- Passes a fan motor's current, 0.7 A at 14.4 V, to a dirt bin that the owner pulls out every few days.
- Datum: floor of the notch in the supporting wall's lower edge, z = 0, mm.
- The wall is plastic, 2 thick, with a notch 6.1 wide and 0.7 deep in its edge. The neighbouring contact is 14 away along the wall.
- The bin brings a flat upright metal strip, 6 wide, square on to the wall. It stops 3 from the wall's outer face and reaches up to z 17.
- A wire is joined on the wall's inner side, near z 7.
- No tool reaches the place once the head is built in.
- Dust; 5 to 40 °C.
- Two per product, 1,200,000 a year.

One strip of metal can clip to the wall, carry the current and act as the spring. I use hard phosphor bronze, 0.3 mm thick and 6 mm wide, sheared from coil, bent and nickel plated so that the touching faces stay clean.

The strip straddles the wall's edge like a paper clip. It needs no screw. With legs 1.7 mm apart right down to the fold, the 2 mm wall would force the fold open, far past yield, and splay the legs. So they stand 2.1 mm apart at the fold, which clears the wall. The outer one leans in by 0.05 mm and rests on the wall at z 4. The inner one rises upright to z 4 and only then leans in, so that it touches the wall with its tip and not just above the fold. Free, that tip is 1.7 mm from the line of the wall's outer face. The tip then grips with 0.3 mm of spread over 9 mm of leg, at about 180 MPa. The notch stops it from moving sideways. The inner leg is 9 mm high and takes the wire.

Outside, the leaf leaves the wall at z 4 and leans out 2.8 mm to a crest at z 13. The tip then turns back toward the wall, so the bin meets a rounded crest and not an edge.

The leaf is drawn seated, the inner leg free. The free leaf is bent 5° further, which moves the crest, 9 mm above the bend, out by about 0.8 mm. That is the spring travel. Held fast at the bend, the leaf is then stressed to 3 × 110,000 × 0.3 × 0.77 / (2 × 9 × 9.4), about 450 MPa. Hard phosphor bronze yields at 500 MPa or more, so it springs back, but 1.2 mm of travel would take it to about 700 MPa and leave a set. The contact force is still to be measured.

CAD program (CadQuery, mm):

```python
"""Bin contact."""

import math
import cadquery as cq

WALL = 2


def polar(r, angle, about=(0, 0)):
    return about[0] + r * math.cos(math.radians(angle)), about[1] + r * math.sin(math.radians(angle))


def bearing(a, b):
    return math.degrees(math.atan2(b[1] - a[1], b[0] - a[0]))


LEAF_T = 0.3
LEAF_W = 6
LEAF_BEND = 0.6


def outline(*corners):
    """A sketch through corners (x, y, radius)."""
    points = [(x, y) for x, y, _ in corners]
    sketch = cq.Sketch().polygon([*points, points[0]])
    for x, y, radius in corners:
        if radius:
            sketch = sketch.vertices(cq.selectors.NearestToPointSelector((x, y, 0))).fillet(radius).reset()
    return sketch


def folded(path, thickness, width, radius):
    """A strip along a centre line (y, z), bent to this inside radius."""
    ways = [bearing(a, b) for a, b in zip(path, path[1:])]
    turns = [0, *((b - a + 180) % 360 - 180 for a, b in zip(ways, ways[1:])), 0]

    def edge(s):
        return [
            (
                *polar(thickness / 2 / math.cos(math.radians(t / 2)), w + t / 2 + 90 * s, p),
                t and radius + thickness * (s * t < 0),
            )
            for p, w, t in zip(path, ways[:1] + ways, turns)
        ]

    profile = outline(*edge(1), *edge(-1)[::-1])
    return cq.Workplane("YZ", origin=(-width / 2, 0, 0)).placeSketch(profile).extrude(width)


def clip_path(wall, grip, inner, *outer):
    """A strip that straddles the lower edge of a wall: from the tip of its inner leg, round the edge, and on."""
    half, low = (wall + LEAF_T) / 2 - grip, -0.55
    return [(half, inner), (half, low), (-half, low), *((-half - y, z) for y, z in outer)]


FOLD_PLAY = 0.05  # each leg stands this far off the wall at the fold
TIP_GRIP = 0.3  # the inner leg's free tip stands this far inside the wall's face
# the inner leg is drawn free, the leaf as the bin presses it
BIN_LEAF = [
    ((WALL + LEAF_T) / 2 - TIP_GRIP, 9),
    *clip_path(WALL, -FOLD_PLAY, 4, (-FOLD_PLAY, 4), (2.72, 13), (1.6, 15.5)),
]

contact = folded(BIN_LEAF, LEAF_T, LEAF_W, LEAF_BEND)

result = contact
```
